- Carries a robot's forearm tube on the turning hub of its elbow.
- Datum: hub axis and face; tube along +x.
- Hub: 50 mm across, bevelled to 45 mm at its face, M5 threads 7 mm deep on a 35 mm circle, at 22.5° and every 45° on. Two 3 mm dowels at (0, ±17.5) stand 4 mm out. A 20 mm plastic sleeve stands 7 mm up in the centre, with leads through it. The elbow's fixed case surrounds the hub, its top 1.5 mm below the hub's face.
- Tube: 31.75 mm outside, axis at z = 20, end at x = 12.5; a 2 mm dowel at x = 25 keys it.
- Clamp cap, 23 × 48 mm, above the tube's end: four M5 at x = 18 and 30, y = ±19.75, which reach 8.5 mm below the tube's axis.
- A light cover takes two M2.5 screws on a 20.5 mm radius at ±120°.
- Worst load: 12 N m held and 38 N m peak, lifting the tube off the face; also 38 N m about the hub's axis.
- Yearly need: 50.

A tube that overhangs a 50 mm hub pries the joint open on the tube's side, so there must be screws under the tube. Two countersunk M5 sit there, their heads 4 mm above the hub, just below the 4.1 mm floor of the tube's seat. They go in through 12.2 mm wells before the tube does. Four cap screws hold the rest. The last two hub threads stay empty, as the cover's screws need that place.

The piece is milled from 6061-T6 and anodised black. Its foot is 8 mm thick and 48 mm across. The saddle's back slopes down to it at 45°, cut away in the middle for the tube's mouth, which leaves a gusset on each side. I estimate 143 MPa at peak, to be tested.

The 20 mm bore centres on the sleeve, and slip holes for the dowels set the angle.

CAD program (CadQuery, mm):

```python
"""Hub adapter."""

from math import cos, radians, sin, tan
import cadquery as cq


def polar(radius, angle, centre=(0, 0)):
    return (centre[0] + radius * cos(radians(angle)), centre[1] + radius * sin(radians(angle)))


SEAT_T = 5
CABLE_HOLE = 20
TUBE_D = 31.75
TUBE_START = 12.5
TUBE_AXIS = 20
CLAMP_L = 23
CLAMP_W = 48
CLAMP_GAP = 1
CLAMP_END = TUBE_START + CLAMP_L
CLAMP_BOLTS = [(TUBE_START + CLAMP_L / 2 + x, y) for x in (-6, 6) for y in (-19.75, 19.75)]
HUB_SEAT_R = 24
HUB_SEAT_T = 8
SADDLE_EDGE = 9
SADDLE_TOP = TUBE_AXIS - CLAMP_GAP / 2
SADDLE_SUNK, SADDLE_ROOM = 4, 12.2  # height of the heads of the two screws under the tube, and the bore that they go down
SMALL_DOME_SCREWS = [polar(20.5, a) for a in (120, 240)]
M5_FREE, M5_HEAD, M5_SINK, M5_DRILL, M5_THREAD, M5_HOLE = 5.5, 9, 11.4, 4.2, 9.5, 11
LEAD = 0.3  # lead-in of seats and bores
PIN_D = 3
TUBE_PIN_D = 2
TUBE_PIN_AT = 25
CLAMP_MOUTH = 0.6
HUB_HOLES = [polar(17.5, 22.5 + 45 * k) for k in range(8)]
HUB_DOWELS = [(0, -17.5), (0, 17.5)]  # in the hub
RUN = 0.03


def turned(profile):
    """A ring or shaft from its half section, as (diameter, z)."""
    return (
        cq.Workplane("XZ")
        .polyline([(d / 2, z) for d, z in profile])
        .close()
        .revolve(360, (0, 0, 0), (0, 1, 0))
    )


def blind(d, depth, drill, drilled):
    """A blind hole down from z = 0; a thread of d is drilled deeper at its core size."""
    return turned([(0, 0), (d, 0), (d, -depth), (drill, -depth), (drill, -drilled), (0, -drilled - drill / 2 * tan(radians(20)))])


def dowel_hole(depth, play):
    """A reamed hole up from z = 0, with play for a slip fit."""
    return turned([(0, 0), (PIN_D + play + 2 * LEAD, 0), (PIN_D + play, LEAD), (PIN_D + play, depth), (0, depth)])


def mouth(z):
    """The chamfer where a tube enters its clamp along z."""
    return turned([(0, z - CLAMP_MOUTH), (TUBE_D, z - CLAMP_MOUTH), (TUBE_D + 2 * CLAMP_MOUTH, z), (0, z)])


HUB_ADAPTER_BOLTS, SADDLE_BOLTS = [[HUB_HOLES[k] for k in numbers] for numbers in ((1, 3, 4, 6), (0, 7))]  # the last two lie under the tube
GUSSET_TOE = TUBE_START - SADDLE_TOP + HUB_SEAT_T  # the hub adapter's gussets rise at 45 degrees


def make_hub_adapter():
    """Two gussets and two screws under the tube lead the forearm's side moment from the saddle into the hub."""
    w = CLAMP_W / 2

    # saddle and round foot
    saddle = (
        cq.Workplane("YZ", origin=(GUSSET_TOE, 0, 0))
        .polyline([
            (SADDLE_EDGE - w, 0), (w - SADDLE_EDGE, 0), (w, SADDLE_EDGE),
            (w, SADDLE_TOP), (-w, SADDLE_TOP), (-w, SADDLE_EDGE),
        ])
        .close()
        .extrude(CLAMP_END - GUSSET_TOE)
    )
    foot = cq.Workplane("XY").circle(HUB_SEAT_R).extrude(SADDLE_TOP)
    back = (
        cq.Workplane("XZ")
        .polyline([(-2 * w, HUB_SEAT_T), (GUSSET_TOE, HUB_SEAT_T), (TUBE_START, SADDLE_TOP), (-2 * w, SADDLE_TOP)])
        .close()
        .extrude(2 * w, both=True)
    )
    adapter = saddle.union(foot).cut(back)

    # tube seat, which stays above the foot up to the start of the tube
    tube = (
        cq.Workplane("YZ", origin=(0, 0, TUBE_AXIS))
        .circle(TUBE_D / 2)
        .extrude(CLAMP_END)
        .cut(cq.Workplane("XY").box(TUBE_START, CLAMP_W, HUB_SEAT_T, centered=(False, True, False)))
    )
    adapter = adapter.cut(tube)
    adapter = adapter.cut(cq.Workplane("XY").circle(CABLE_HOLE / 2).extrude(TUBE_AXIS))

    # screw and pin holes from above
    adapter = (
        adapter.copyWorkplane(cq.Workplane("XY", origin=(0, 0, TUBE_AXIS)))
        .pushPoints(HUB_ADAPTER_BOLTS)
        .cboreHole(M5_FREE, M5_HEAD, TUBE_AXIS - SEAT_T)
        .pushPoints(SMALL_DOME_SCREWS)
        .hole(2.5)
        .pushPoints([(TUBE_PIN_AT, 0)])
        .hole(TUBE_PIN_D)
    )
    thread = blind(5, M5_THREAD, M5_DRILL, M5_HOLE)
    for x, y in CLAMP_BOLTS:
        adapter = adapter.cut(thread.translate((x, y, SADDLE_TOP)))

    adapter = adapter.cut(mouth(CLAMP_END).rotate((0, 0, 0), (0, 1, 0), 90).translate((0, 0, TUBE_AXIS)))

    dowel = dowel_hole(SEAT_T, RUN)
    for x, y in HUB_DOWELS:
        adapter = adapter.cut(dowel.translate((x, y, 0)))

    # countersunk screws under the tube
    sunk = SADDLE_SUNK + 0.1
    screw = turned([
        (0, 0), (M5_FREE, 0), (M5_FREE, sunk - (M5_SINK - M5_FREE) / 2), (M5_SINK, sunk),
        (SADDLE_ROOM, sunk), (SADDLE_ROOM, TUBE_AXIS), (0, TUBE_AXIS),
    ])
    for x, y in SADDLE_BOLTS:
        adapter = adapter.cut(screw.translate((x, y, 0)))
    return adapter


result = make_hub_adapter()
```
